- Closes a tilting camera housing from behind and carries it on its tilt axis.
- Datum: tilt axis at mid-width; x across, y up, z forward, mm.
- Front half: meets at z 0 on an outline 22 wide, y −10.2 to 8.6, with 1.1 mm walls. It is notched round whatever passes through the sides at z 0.
- Brackets: inner planes at x ±11.3. Each has a 4.25 mm bearing hole, 6.5 deep, with a rubber ring of 4 mm bore in its mouth.
- Each bracket has two stop faces: 1.2 behind the axis, above it, and 1.2 below the axis, ahead of it. They must stop the camera level and at 90° down.
- A ribbon cable 6 wide leaves rearward behind the lens, at x −4.6.
- A fixed wall stands 12 behind the axis.
- Friction about 8 mN m; 150,000 needed yearly.

Both pivots belong to this half, so the glued joint does not split a bearing. They are 4 mm across to suit the rings and stand 4.6 mm out of the sides.

A 2.4 mm pin sits 5.3 mm above each pivot. Its radius is 1.2 mm, so it touches one stop face when the camera is level and the other after a quarter turn. Stops on both sides share a careless push.

The mould parts through the pivots' axis, which lets the round pins draw without slides. ABS suits the thin walls and glues well. Two tongues, 11 mm wide, enter the front half and line the joint up in height. Nothing on the part does so sideways: the gluing jig must hold the sides of both halves flush, as only 0.3 mm is left to each bracket.

The shell narrows toward the rear. Its lower edge swings at under 11 mm and clears the wall at 12 mm. A slot of 7 × 1.6 mm lets the ribbon out.

CAD program (FreeCAD, mm):

```python
"""Camera back."""

import math
import FreeCAD as App
import Part
from FreeCAD import Vector

SIDES = (-1, 1)  # right, left, looking forward
THIN = 1.0
LEAD_IN = 0.3
DRAFT = 1.0
BACK_Z = -7
CAMERA_HALF = 11
CAMERA_LOW = -10.2
CAMERA_HIGH = 8.6
LENS_AT, CAMERA_WALL = (-4.6, -2.7), 1.1
PIVOT_D = 4
PIVOT_L = 4.6
TILT_PIN_D = 2.4
TILT_PIN_R = 5.3


def tan(degrees):
    return math.tan(math.radians(degrees))


def rect(x0, x1, y0, y1, r=0.0):
    (x0, x1), (y0, y1) = sorted((x0, x1)), sorted((y0, y1))
    return x0, x1, y0, y1, r


def outline(plan, inset=0.0, z=0.0, least=0.3):
    """A closed wire around a rectangle (x0, x1, y0, y1, radius), moved inward by inset."""
    x0, x1, y0, y1, r = plan
    x0, x1, y0, y1 = x0 + inset, x1 - inset, y0 + inset, y1 - inset
    if not r:
        return Part.makePolygon([Vector(x0, y0, z), Vector(x1, y0, z), Vector(x1, y1, z), Vector(x0, y1, z), Vector(x0, y0, z)])
    r = max(r - inset, least)
    m = r * (1 - math.sqrt(0.5))
    bends = [
        (Vector(x0, y0 + r, z), Vector(x0 + m, y0 + m, z), Vector(x0 + r, y0, z)),
        (Vector(x1 - r, y0, z), Vector(x1 - m, y0 + m, z), Vector(x1, y0 + r, z)),
        (Vector(x1, y1 - r, z), Vector(x1 - m, y1 - m, z), Vector(x1 - r, y1, z)),
        (Vector(x0 + r, y1, z), Vector(x0 + m, y1 - m, z), Vector(x0, y1 - r, z)),
    ]
    edges = []
    for k, (a, middle, b) in enumerate(bends):
        following = bends[(k + 1) % 4][0]
        edges.append(Part.Arc(a, middle, b).toShape())
        edges.append(Part.LineSegment(b, following).toShape())
    return Part.Wire(edges)


def spigot(base, direction, d, length, lead=LEAD_IN):
    """A peg with a lead-in chamfer on its far end."""
    peg = Part.makeCylinder(d / 2, length - lead, base, direction)
    tip = Part.makeCone(d / 2, d / 2 - lead, lead, base + direction * (length - lead), direction)
    return peg.fuse(tip)


def prism(plan, *levels):
    """A solid through a plan at several levels (z, inset)."""
    return Part.makeLoft([outline(plan, inset, z) for z, inset in levels], True, True)


CAMERA_PLAN = rect(-CAMERA_HALF, CAMERA_HALF, CAMERA_LOW, CAMERA_HIGH, 2)


def pivots():
    """The two tilt pivots and the two stop pins."""
    return [
        spigot(Vector(s * (CAMERA_HALF - CAMERA_WALL - 0.1), y, 0), Vector(s, 0, 0), d, length + CAMERA_WALL + 0.1)
        for s in SIDES
        for d, y, length in ((PIVOT_D, 0, PIVOT_L), (TILT_PIN_D, TILT_PIN_R, 2.2))
    ]


def camera_back_skin(depth=0.0):
    tail = rect(0.2 - CAMERA_HALF, CAMERA_HALF - 0.2, -5.6, 5.2, 2)
    return Part.makeLoft([
        outline(CAMERA_PLAN, depth, 0),
        outline(CAMERA_PLAN, depth + 0.06, -3.4 + 0.6 * depth),
        outline(tail, depth, BACK_Z + depth),
    ], True, True)


part = camera_back_skin().cut(camera_back_skin(CAMERA_WALL))

for y, way in ((CAMERA_LOW, 1), (CAMERA_HIGH, -1)):  # tongues that locate the front
    root = prism(rect(-6, 6, y + way * 0.3, y + way * 2.5), (BACK_Z, 0), (0, -BACK_Z * tan(DRAFT)))
    part = part.fuse(root.common(camera_back_skin(THIN / 2))).removeSplitter()
    tongue = prism(rect(-5.5, 5.5, y + way * (CAMERA_WALL + 0.08), y + way * 2.25), (0, 0), (1.2 - LEAD_IN, 0), (1.2, 0.25))
    part = part.fuse(tongue).removeSplitter()

part = part.multiFuse(pivots()).removeSplitter()
part = part.cut(Part.makeBox(7, 1.6, CAMERA_WALL + 0.1, Vector(LENS_AT[0] - 3.5, -0.8, BACK_Z)))

result = part.removeSplitter()
Part.show(result)
```
